- Needed: 20 a year.
- Links a sliding clevis to the crank of a lifting arm, up through a hollow spindle.
- Ends: two bought male rod ends, M10, with the stud's tip 48 mm from the eye's centre. Each has a jam nut 5 mm thick, whose eye side is 26 mm from the centre.
- Eye centres: 296.5 mm apart, to be set at assembly.
- Load: 3.3 kN pull and 3 kN push, reversing slowly.
- Room: the rod leans as the crank turns. Where it passes the rim of a Ø48 bore, its centre line comes up to 15.4 mm off the bore's axis.
- Dry, indoors, out of sight.

At the rim, 24 − 15.4 = 8.6 mm are left from the rod's centre line. A hexagon of 14 mm across flats measures 8.1 mm to its corners, so it passes in any position. With a flat toward the rim, the flat's two corners come nearest, at √(22.4² + 4.04²) = 22.8 mm from the bore's axis, and it passes by 1.2 mm. A spanner holds it while the jam nuts are tightened, with no flats to mill.

So the rod is C45 hexagon bar, sawn to 234.5 mm and tapped M10 at both ends, 22 mm deep. The studs enter by 17 mm, which leaves 5 mm for setting the length.

The weakest section is round the thread: 170 − 79 = 91 mm², so 3.3 kN gives 36 MPa. Buckling is far off: π² × 205,000 × 2,310/296.5² = 53 kN.

CAD program (build123d, mm):

```python
"""Push rod."""

import math
from collections import namedtuple
from build123d import *

PUSH_LENGTH = 296.5
ROD_START = 31
PUSH_FLATS = 14
UP = (0, 0, 1)
DOWN = (0, 0, -1)
PITCH = {3: 0.5, 4: 0.7, 5: 0.8, 6: 1, 8: 1.25, 10: 1.5, 12: 1.5, 16: 1.5}
TAP_DRILL = {3: 2.5, 4: 3.3, 5: 4.2, 6: 5, 8: 6.8, 10: 8.5, 12: 10.5, 16: 14.5}
POINT = math.tan(math.radians(31))  # a 118 degree drill point, as depth for radius
LEAD_IN = 0.4
Bore = namedtuple("Bore", "at out d depth kind blind head sink", defaults=("drill", False, None, 0))


def pilot(hole):
    """Diameter and depth of the drill that opens a hole."""
    if hole.kind == "tap":
        return TAP_DRILL[hole.d], hole.depth + 3 * PITCH[hole.d] * hole.blind
    if hole.kind == "ream":
        return round(hole.d, 1) - (0.2 if hole.d < 13 else 0.25), hole.depth + hole.blind
    return hole.d, hole.depth


def stand(at, out):
    """A place whose z axis points along out."""
    return Plane(at, x_dir=(0, 1, 0) if abs(out[2]) < 0.5 and abs(out[1]) < 1e-6 else (0, 0, 1) if abs(out[2]) < 0.5 else (1, 0, 0), z_dir=out).location


def cutters(holes):
    """The room that each hole takes."""
    rooms = []
    for hole in holes:
        r, (drill, deep) = hole.d / 2, pilot(hole)
        sink = hole.sink / 2 or (r + LEAD_IN if hole.kind in ("ream", "bore") else 0)
        mouth = [(hole.head[0] / 2, 0), (hole.head[0] / 2, -hole.head[1]), (r, -hole.head[1])] if hole.head else [(sink, 0), (r, r - sink)] if sink else [(r, 0)]
        end = [(0, -hole.depth)]
        if hole.blind and hole.kind != "bore":
            end = [(drill / 2, -hole.depth), (drill / 2, -deep)] * (deep > hole.depth) + [(0, -deep - POINT * drill / 2)]
        section = Face(Wire.make_polygon([(x, 0, z) for x, z in [(0, 0), *mouth, (r, -hole.depth), *end]]))
        rooms.append(Solid.revolve(section, 360, Axis.Z).moved(stand(hole.at, hole.out)))
    return rooms


PUSH_BAR = PUSH_LENGTH - 2 * ROD_START
PUSH_HOLES = [Bore((0, 0, z), out, 10, 22, "tap", True) for z, out in ((0, DOWN), (PUSH_BAR, UP))]

with BuildPart() as rod:
    with BuildSketch():
        RegularPolygon(PUSH_FLATS / 2, 6, major_radius=False)
    extrude(amount=PUSH_BAR)
    add(cutters(PUSH_HOLES), mode=Mode.SUBTRACT)

result = rod.part
```
